- Two fixed axles stand side by side on a motor box and carry swinging arms. This piece steadies their free ends.
- Datum: the midpoint between the axles, on the plane of the shims that end both bearing stacks.
- Axles: 104 mm apart, 7.99 mm in diameter. They rise 1 mm above the plane, and each has an M6 thread in its end.
- Support: a steel flange in the same plane, with two 5 mm holes 14.5 mm to one side of the middle, one 8 mm toward the wall and one 18 mm away from it. M4 screws go here.
- Under the plane, screw heads on the arms pass within 0.5 mm, 20 mm from each axle.
- Load: up to 140 N toward the wall at each axle, from belt and rod.
- Dry indoor air; one piece a year.

All the loads lie in the plane of the piece, and moving screw heads pass 0.5 mm below it. A flat plate answers both. I laser cut it from 1.5 mm DC01, with no bends, then tumble and oil it.

The axle holes are 8.2 mm. The plate is thicker than the 1 mm of axle that enters it, so an M6 screw in the axle's end draws the plate down on the bearing stack instead of bottoming on the axle.

The screws to the flange sit off the middle, so the far axle pulls on a lever of 66.5 mm: 140 x 66.5 = 9.3 N m. The plate is 51 mm deep there, and with both holes taken out the stress stays under 20 MPa. Toward the axles it tapers to ends of 14.5 mm radius. The M4 holes are 4.5 mm.

CAD program (CadQuery, mm):

```python
"""Pivot plate."""

import math
import cadquery as cq

SHEET = 1.5
CLEAR = {3: 3.4, 4: 4.5, 5: 5.5, 8: 8.2}  # clearance holes; the one for 8 takes an axle
PIVOT_X, PIVOT_Y = 132, 52
TIE_R, TIE_FRONT, TIE_BACK = 14.5, (27, 30), (30, -21)  # the pivot plate, about the line of the pivots
TIE_SCREWS = [(14.5, 124), (14.5, 150)]


def sin(a):
    return math.sin(math.radians(a))


def cos(a):
    return math.cos(math.radians(a))


def polar(r, a):
    return r * cos(a), r * sin(a)


def tangent(r, point, side):
    """Where a line from the point touches the circle r about the origin."""
    return polar(r, math.degrees(math.atan2(point[1], point[0]) + side * math.acos(r / math.hypot(*point))))


ends = [tangent(TIE_R, (x - PIVOT_Y, y), side) for (x, y), side in ((TIE_BACK, 1), (TIE_FRONT, -1))]
half = [TIE_BACK, *[(PIVOT_Y + x, y) for x, y in ends], TIE_FRONT]
other = [(-x, y) for x, y in reversed(half)]

plate = (
    cq.Workplane("XY")
    .moveTo(*half[0])
    .lineTo(*half[1])
    .threePointArc((PIVOT_Y + TIE_R, 0), half[2])
    .lineTo(*half[3])
    .lineTo(*other[0])
    .lineTo(*other[1])
    .threePointArc((-PIVOT_Y - TIE_R, 0), other[2])
    .lineTo(*other[3])
    .close()
    .extrude(SHEET)
    .edges("|Z")
    .filter(lambda e: abs(e.Center().x) < PIVOT_Y)
    .fillet(TIE_R)
)
plate = (
    plate.faces(">Z")
    .workplane(origin=(0, 0, 0))
    .pushPoints([(-PIVOT_Y, 0), (PIVOT_Y, 0)])
    .hole(CLEAR[8])
    .faces(">Z")
    .workplane(origin=(0, 0, 0))
    .pushPoints([(-y, x - PIVOT_X) for y, x in TIE_SCREWS])
    .hole(CLEAR[4])
)

result = plate
```
